A flat lead leaves our sealed servo through its end wall, and the opening needs a flexible, watertight guide. The lead has three cores of Ø1.5, side by side.

Take the lead's axis as datum. The wall is aluminium, 1.9 mm thick and curved, outer radius 29.9 mm. Seven upright cooling grooves, 1.4 wide and 0.6 deep at 2.7 mm pitch, run down its outside, the middle one in line with the lead. Its notch is 6.2 wide and 2.9 high, starts 1.5 mm below the axis and is open downward until a lid with a gasket closes it. Inside, a gap 11 mm wide is free between the lid's lips. A bead of sealant, 8 × 2.6 mm, will bond the cores to the guide's inner face, and a 20 N pull on the lead must not drag anything through the wall. Outside, the lead bends in all directions and gets mud, grease and hosing, from −10 to 60 °C.

Nitrile rubber stands the grease and is soft enough to seal in the notch by squeeze alone. The neck is 6.9 wide and 3.25 high, so the notch presses it by 0.35 mm on each side and in height once the lid is on.

A flange on each side traps it in the wall, and both follow the wall's curve so that they lie flat, the outer one on the ribs between the cooling grooves. Water can get behind it there, so the neck does the sealing, on the 1.3 mm of wall that the grooves leave. The outer one is small, 7.4 × 3.5 and 0.9 thick. The inner one takes the pull: at 10 × 4.8 it overlaps the notch by 1.9 mm at each side, fits the 11 mm gap and gives the sealant a face to bond to.

The way for the lead is three Ø1.3 holes joined by a slit, so each core is squeezed by 0.2 mm; a plain slot would leave larger gaps between them. Small ones stay all the same: the slit is 0.8 high, so grooves up to 0.4 mm deep run above and below each line where two cores touch, and water can creep along them. The bead of sealant must close them, so the cores are parted inside it and it wets each one all round. A blade in the mould forms the holes and their slit. Outside, a 4.1 mm sleeve tapers from 6.6 × 3.4 to 5.9 × 2.9, so the lead bends gradually and not over an edge.

The model, in CadQuery:

```python
"""Strain relief. Its neck is squeezed in the case's notch; the flanges follow the round end wall. The origin is on the lead's axis, under the middle of the case."""

import cadquery as cq

LENGTH = 64
END_R = 30.7
END_X = LENGTH / 2 - END_R
CASE_BOTTOM = 4
CASE_END_INSET = 0.8
END_WALL = 1.9
NOTCH_W, NOTCH_H = 6.2, 2.9  # for the strain relief
CORE_D, LEAD_Z = 1.5, 5.5
WAY_D, WAY_SLIT, GRIP_SQUEEZE = 1.3, 0.8, 0.35  # the relief squeezes each core, and is squeezed in its notch
FLANGE_W, FLANGE_H, FLANGE_T = 7.4, 3.5, 0.9
ANCHOR_W, ANCHOR_H, ANCHOR_X = 10, 4.8, -27.6  # the inner flange
SLEEVE_END_X, SLEEVE_ROOT, SLEEVE_TIP = -36.2, (6.6, 3.4, 0.6), (5.9, 2.9, 1.4)  # width, height, corner radius


def lead_way(x):
    """A lobe for each core of the ribbon."""
    way = (
        cq.Sketch()
        .rarray(CORE_D, 1, 3, 1)
        .circle(WAY_D / 2)
        .reset()
        .rect(2 * CORE_D, WAY_SLIT)
        .clean()
    )
    return cq.Workplane("YZ", origin=(x, 0, 0)).placeSketch(way)


def rounded_rect(width, height, radius):
    return cq.Sketch().rect(width, height).vertices().fillet(radius)


outside, low = END_R - CASE_END_INSET, CASE_BOTTOM - LEAD_Z
inside, root_x = outside - END_WALL, -END_X - outside - FLANGE_T
end_centre = cq.Workplane("XY", origin=(-END_X, 0, low))

flange = (
    cq.Workplane("XY", origin=(root_x, 0, low))
    .box(END_WALL, FLANGE_W, FLANGE_H, centered=(False, True, False))
    .cut(end_centre.circle(outside).extrude(FLANGE_H))
)
anchor = (
    cq.Workplane("XY", origin=(ANCHOR_X - END_WALL, 0, low))
    .box(END_WALL, ANCHOR_W, ANCHOR_H, centered=(False, True, False))
    .intersect(end_centre.circle(inside).extrude(ANCHOR_H))
)
neck = cq.Workplane("XY", origin=(root_x + FLANGE_T / 2, 0, low)).box(
    END_WALL + FLANGE_T,
    NOTCH_W + 2 * GRIP_SQUEEZE,
    NOTCH_H + GRIP_SQUEEZE,
    centered=(False, True, False),
)
sleeve = (
    cq.Workplane("YZ", origin=(SLEEVE_END_X, 0, 0))
    .placeSketch(
        rounded_rect(*SLEEVE_TIP),
        rounded_rect(*SLEEVE_ROOT).moved(cq.Location(cq.Vector(0, 0, root_x - SLEEVE_END_X))),
    )
    .loft()
)

result = (
    flange.union(neck)
    .union(anchor)
    .union(sleeve)
    .cut(lead_way(0).extrude(SLEEVE_END_X))
)
```
